This plate joins the first reducer of a hanging six-axis arm to the housing that swings on it. Datum: the swing axis at the reducer's output face; z toward the housing, angles from the front.

- Reducer: output 64 mm across; eight M5 on 50 mm, the first at 22.5°; two 6 mm dowels on that circle, at 180° and 315°. Its fixed body and the base's rim end at z −3. The rim is 179 mm across, with a stop lug of the same height out to radius 107 at 180°.
- Housing: face at z 9, bore 184 mm and 3 deep; eight M4 on 198 mm at ±20°, ±60°, ±100° and ±140°.
- Stop pin, 12 mm, at radius 99 and 0°; 15 kN peak, 9 mm below the output face. It reaches 10 mm into the housing.
- Harness rises round x −18, y −60.
- Cable brackets, two M3 each, 8 mm apart: below at radius 66.5 and 215°; above at x −41.5, y −18.
- Gauge for the swing's zero, with two 3 mm pins: one enters the plate's edge at −90° and z 4, the other the base at −90° and z −9.
- 167 N m of torque, 400 N m of tilt.
- Dry room; 3,000 a year.

Tilt pulls at the screws, and torque asks still more of their preload. On the 50 mm circle 400 N m pulls the worst M5 with 4 × 400 / (8 × 0.05) = 4 kN; on the 198 mm circle an M4 sees 1 kN. Friction, at 0.15, has to carry the 167 N m: that takes a preload of 167 / (8 × 0.15 × 0.025) = 5.6 kN in each M5, and 1.4 kN in each M4. Class 8.8 screws are tightened to about 7 kN and 4 kN, which covers both loads.

The plate is 216 mm across, 11 mm thick at the rim and 13 mm inside it, where a 183.9 mm spigot centres the housing. A 2 mm recess takes the reducer's output, which leaves 1 mm between the plate and the fixed parts. The recess does the centring, so the dowel holes are radial slots that only clock the joint.

The rim's screws go in from below, with their heads sunk to stay 0.5 mm above the base. The stop pin is pressed through the full 11 mm and reaches 10 mm into the housing, which has to share its load: 15 kN acts 12.5 mm below the plate's middle and tips the pin with 15 × 12.5 = 188 N m, too much for 11 mm of cast aluminium alone.

At 3,000 a year a metal mould pays. It forms the harness window with draft and leaves at least 2 mm to turn on each side.

The part in CadQuery (millimetres):

```python
"""Swing plate. Here z starts at the base's foot: the reducer's output face, z 0 in the brief, lies at z 170."""

import math
import cadquery as cq

DRAFT = 1.5
SLOPE = math.tan(math.radians(DRAFT))
STOCK = 2  # on cast faces that are machined
LEAD, SEAT_LEAD = 0.5, 0.3  # lead-in chamfers of the turned spigot and recess, and of the slots
SLIP = 0.02  # the play of a dowel across its slot
SLOT_ROOM = 0.6  # a dowel's slot is so much longer than wide, along the radius
PITCH = {3: 0.5}
CLEAR = {4: 4.5, 5: 5.5}
SWING_R, SWING_Z0, SWING_Z1, SWING_PILOT = 108, 168, 179, 184
OUTPUT, OUTPUT_BOLTS, OUTPUT_DOWEL = 64, (50, 8, 5), 6
STOP_R = 99
STOP_PIN = (12, 32)
STOP_PIN_TIGHT = 0.03
GAUGE_PIN = 3
BRACKET_HOLE = 9.5
BRACKET_PITCH = 8
LOOP_R, BUNDLE_X = 67, 9  # the harness rolls round drive 1 at this radius, so far from its brackets' heels
DISH_BRACKET = (-32, -18)
SWING_BOLTS = (198, 8, 4)
SWING_SEAT_Z = 170
TOP = SWING_Z1 + 2


def level(z):
    return cq.Workplane("XY", origin=(0, 0, z))


def blind_hole(d, depth, pitch=0):
    """A hole up from the origin; the drill goes deeper ahead of a tap."""
    core, deep = (d - pitch) / 2, depth + 2 * pitch
    thread_end = [(core, depth), (core, deep)] if pitch else []
    profile = [(0, 0), (d / 2, 0), (d / 2, depth), *thread_end, (0, deep + 0.6 * core)]
    return cq.Workplane("XZ").polyline(profile).close().revolve(360, (0, 0, 0), (0, 1, 0))


def swing_window(grow):
    """The harness rises through this window."""
    return cq.Sketch().rect(56 + 2 * grow, 42 + 2 * grow).vertices().fillet(14 + grow)


def swing_plate_profile():
    seat, pilot, top = OUTPUT / 2, (SWING_PILOT - 0.1) / 2, TOP
    return [(12.5, SWING_SEAT_Z), (seat, SWING_SEAT_Z), (seat, SWING_Z0 + LEAD), (seat + LEAD, SWING_Z0), (SWING_R - 1, SWING_Z0), (SWING_R, SWING_Z0 + 1),
            (SWING_R, SWING_Z1), (pilot, SWING_Z1), (pilot, top - LEAD), (pilot - LEAD, top), (12.5, top)]


plate = cq.Workplane("XZ").polyline(swing_plate_profile()).close().revolve(360, (0, 0, 0), (0, 1, 0))

# harness window, drafted over the height of the casting
low, high = SWING_Z0 - STOCK, TOP + STOCK
window = (
    cq.Workplane("XY", origin=(-6, -59, low))
    .placeSketch(swing_window(0), swing_window((high - low) * SLOPE).moved(cq.Location(cq.Vector(0, 0, high - low))))
    .loft(ruled=True)
)
plate = plate.cut(window)

# gear
gear_bolts = level(SWING_SEAT_Z).polarArray(OUTPUT_BOLTS[0] / 2, 22.5, 360, OUTPUT_BOLTS[1])
plate = plate.cut(gear_bolts.circle(CLEAR[5] / 2).extrude(TOP - SWING_SEAT_Z))

# rim: none at 180°, over the base's stop lug and cable box
rim_bolts = level(SWING_Z0).polarArray(SWING_BOLTS[0] / 2, -140, 40, SWING_BOLTS[1], fill=False)
plate = plate.cut(rim_bolts.circle(CLEAR[4] / 2).extrude(SWING_Z1 - SWING_Z0))
plate = plate.cut(rim_bolts.circle(8 / 2).extrude(3.5))

# stop pin
stop_pin = level(SWING_Z0).center(STOP_R, 0).circle((STOP_PIN[0] - STOP_PIN_TIGHT) / 2).extrude(SWING_Z1 - SWING_Z0)
plate = plate.cut(stop_pin)

# gauge
gauge = blind_hole(GAUGE_PIN, GAUGE_PIN).rotate((0, 0, 0), (1, 0, 0), -90).translate((0, -SWING_R, SWING_Z1 - 5))
plate = plate.cut(gauge)

# bracket
for s in (1, -1):
    foot = (LOOP_R + BUNDLE_X - BRACKET_HOLE, s * BRACKET_PITCH / 2, SWING_Z0)
    plate = plate.cut(blind_hole(3, 7.5, PITCH[3]).translate(foot).rotate((0, 0, 0), (0, 0, 1), 215))

# upper bracket
upper_feet = [(DISH_BRACKET[0] - BRACKET_HOLE, DISH_BRACKET[1] + s * BRACKET_PITCH / 2) for s in (1, -1)]
plate = plate.cut(level(SWING_Z0).pushPoints(upper_feet).circle(3 / 2).extrude(TOP - SWING_Z0))

# dowel slots that point to the pilot, each with a lead-in where its dowel enters
slots = level(SWING_SEAT_Z).polarArray(OUTPUT_BOLTS[0] / 2, 180, 135, 2, fill=False)
width = OUTPUT_DOWEL + SLIP
mouth = width + 2 * SEAT_LEAD
plate = plate.cut(slots.slot2D(width + SLOT_ROOM, width).extrude(TOP - SWING_SEAT_Z))
plate = plate.cut(slots.slot2D(mouth + SLOT_ROOM, mouth).extrude(2 * SEAT_LEAD, taper=45))

result = plate
```
